A servo rotor needs a ring at each end of its magnet core. The ring gives metal for balancing and a face to which the magnets' ends are glued.

- Shaft seat: 22.05 mm steel. Rings and core go on from the rear.
- At the front, a shaft shoulder 26 mm across stands 3 mm from the core; the ring sits between them.
- Magnets: their end faces lie between radii 19.3 and 22.8 mm. The ring must not short their field.
- The fixed coil insulators begin at a radius of 23.9 mm.
- 3000 rpm, up to about 100 °C, no loosening.
- 40,000 a year, two to a motor.

Steel against the magnets' ends would short part of their field, so the ring is aluminium, 6061-T6. It is a plain round part, turned, bored and parted from bar in one chucking, then tumbled.

The 22 mm bore presses onto the 22.05 mm seat. That stretches it by 0.05 / 22, at most 160 MPa, which 6061-T6 stands. Heating to 100 °C takes about 0.02 mm of the interference and leaves 0.03 mm.

At 42 mm outside, the ring reaches 1.7 mm over the magnets' ends for the glue (1.2 mm at the rear, where its chamfer faces them) and stays 2.9 mm clear of the insulators. Its 3 mm thickness fills the space to the shoulder. A hole 4 mm wide and 2 mm deep at a radius of 17 mm corrects about 1.2 g mm. The 0.5 mm chamfers on one face lead it onto the shaft.

CAD program (build123d, mm):

```python
"""Balance ring."""

from build123d import *

LEAD_IN = 0.5
CORE_BORE = 22
RING_D = 42
RING_T = 3


def turned(profile, mode=Mode.ADD):
    """Revolves a profile of (diameter, z) about z."""
    with BuildSketch(Plane.XZ) as sketch:
        Polygon(*[(d / 2, z) for d, z in profile], align=None)
    return revolve(sketch.sketch, Axis.Z, mode=mode)


def ring(bore, outside, z0, z1, mode=Mode.ADD):
    return turned([(bore, z0), (outside, z0), (outside, z1), (bore, z1)], mode)


with BuildPart() as balance:
    ring(CORE_BORE, RING_D, 0, RING_T)
    chamfer(balance.edges().filter_by(GeomType.CIRCLE).group_by(Axis.Z)[-1], LEAD_IN)

result = balance.part
```
